We need the cross member that carries a pair of castors under a floor-standing laboratory cabinet. Take the middle of the cabinet floor's underside, over the castor line, as datum.

- The floor is 1.2 mm steel sheet with 11 mm holes at x = ±200. The castors' M10 stems pass up through them and reach 16 mm above the castor's seat; the nut is 8.4 mm high.
- The cabinet's side walls, at x = ±252, bring the load down.
- The floor's downturned rim runs 52 mm from the castor line on one side, and along both side walls with its inner faces at x = ±250.
- Each wheel swivels all round within 45 mm of its stem, and its top is 20 mm below the castor's seat. It meets the ground 18 mm to the side of the stem.

With the instrument full and one wheel off the floor, one castor carries 600 N. Floors are wet-mopped. Quantity: 500 a year.

The wall's load comes down 52 mm outside the castor's stem, and the wheel can trail 18 mm inward, so the member bends with up to 600 N x 70 mm = 42 N m at the stem. A flat 1.9 mm strip 98 mm wide would see about 800 MPa at the stem hole and yield. Folding both long edges down 16 mm brings that to 125 MPa in DC01, which yields at 140 MPa or above.

The channel is 98 mm wide, so each flange stands 49 mm from the castor line, inside the floor's rim. The flanges end 4 mm above the wheels, which can swivel freely below them. It is 495 mm long and stops short of the walls. Two 11 mm holes line up with the floor's, so one nut clamps floor, channel and castor; floor and channel together use only 3.1 mm of the stem.

It is laser cut and folded, then welded to the floor and powder coated with the cabinet.

CAD program (OpenSCAD, mm):

```openscad
// Castor channel. The origin is on the castors' seat, 1.9 mm below the floor's underside.

$fn = 96;

T = 1.21;  // the cabinet's sheet
GT = 1.9;  // this channel's sheet
W = 508;
INSIDE_X = W / 2 - 2 * T;
CASTOR_HOLES = [-200, 200];

width = 98;
bottom = -16;
length = 2 * (INSIDE_X - 4);
hole_d = 11;
eps = 0.1;

// Rectangle centred on x, from low to high, with its two upper corners rounded.
module arch(w, low, high, radius) {
    hull() {
        translate([-w / 2, low])
            square([w, high - radius - low]);
        for (side = [-1, 1])
            translate([side * (w / 2 - radius), high - radius])
                circle(radius);
    }
}

// Sheet folded square, with an inner bend radius equal to its thickness.
module fold(t) {
    difference() {
        arch(width, bottom, t, 2 * t);
        arch(width - 2 * t, bottom - eps, 0, t);
    }
}

module holes(places, d, depth = 6) {
    for (x = places)
        translate([x, 0, 0])
            cylinder(d = d, h = 2 * depth, center = true);
}

difference() {
    rotate([90, 0, 90])
        linear_extrude(height = length, center = true)
            fold(GT);
    holes(CASTOR_HOLES, hole_d);
}
```
